Four legs carry a spraying drone of about 40 kg. Each leans outward by 16° from the frame to a skid.
- Datum: where the leg's axis meets the frame's underside; distances run down the axis.
- Top: a socket of 20.1 mm bore, from its floor at 20 mm to its mouth at 52 mm. An M4 bolt crosses it fore and aft at 38 mm.
- Middle: a brace fitting slides over the leg. Its M3 bolt crosses at 324 mm, at right angles to the M4.
- Bottom: a skid fitting takes the leg down to a shoulder at 448.9 mm. Its M3 bolt, parallel to the other M3, crosses at 433.9 mm.
- Both fittings have a bore of 20.1 mm at its narrowest.
- Hard landing: 584 N straight up at the skid, 462 mm down the axis.
- Wet grass, mud and farm chemicals. Yearly quantity: 1,200.

The fittings ask for a straight 20 mm round piece. I choose drawn 6061-T6 tube with a 1.5 mm wall, sawn to 428.9 mm, drilled and anodised.

The landing load decides the wall. Because of the lean, 584 × sin 16° = 161 N acts across the leg. If the brace gives no sideways help, the lever to the socket's mouth is 462 − 52 = 410 mm, so the moment is 66 N m. The tube's section modulus is 375 mm³, which makes 176 MPa, plus about 6 MPa from the push along the leg. The alloy yields at about 240 MPa, so the leg stays straight.

The holes lie away from that section. The M4 hole is inside the socket, 18 mm from the tube's end. The M3 hole for the brace is far enough down that the moment there is only 22 N m. The lowest hole keeps 15 mm of tube below it. Holes are 4.5 and 3.4 mm, for free-fitting bolts.

The model, in build123d:

```python
"""Leg. z = 0 is the brief's datum and z runs up the axis, so the brief's distances are negative here."""

from math import cos, radians
from build123d import *

CLEAR = {3: 3.4, 4: 4.5, 5: 5.5}  # ISO 273 clearance holes
FRAME_Z, FRAME_GAP, PLATE = 481, 40, 2
FLOOR_Z = FRAME_Z - FRAME_GAP / 2
BELLY_Z = FLOOR_Z - PLATE
SPLAY = 16
LEG_D = 20
LEG_WALL = 1.5
SKID_Z = 15
LEG_L = (BELLY_Z - SKID_Z) / cos(radians(SPLAY))
LEG_SEAT = 20
LEG_CROSS = 38
TEE_SEAT = 13
TEE_SCREW = 28
BRACE_AT = 324


def leg_tube(start, end, bolts):
    """A length of 20 mm tube along z, drilled across for bolts at (z, angle, size)."""
    with BuildPart() as tube:
        with BuildSketch(Plane.XY.offset(start)):
            Circle(LEG_D / 2)
            Circle(LEG_D / 2 - LEG_WALL, mode=Mode.SUBTRACT)
        extrude(amount=end - start)
        for z, angle, d in bolts:
            with Locations(Pos(0, 0, z) * Rot(0, 0, angle) * Rot(0, 90, 0)):
                Cylinder(CLEAR[d] / 2, 2 * LEG_D, mode=Mode.SUBTRACT)
    return tube.part


LEG_TUBE = (TEE_SEAT - LEG_L, -LEG_SEAT, [(-BRACE_AT, 0, 3), (TEE_SCREW - LEG_L, 0, 3), (-LEG_CROSS, 90, 4)])

result = leg_tube(*LEG_TUBE)
```
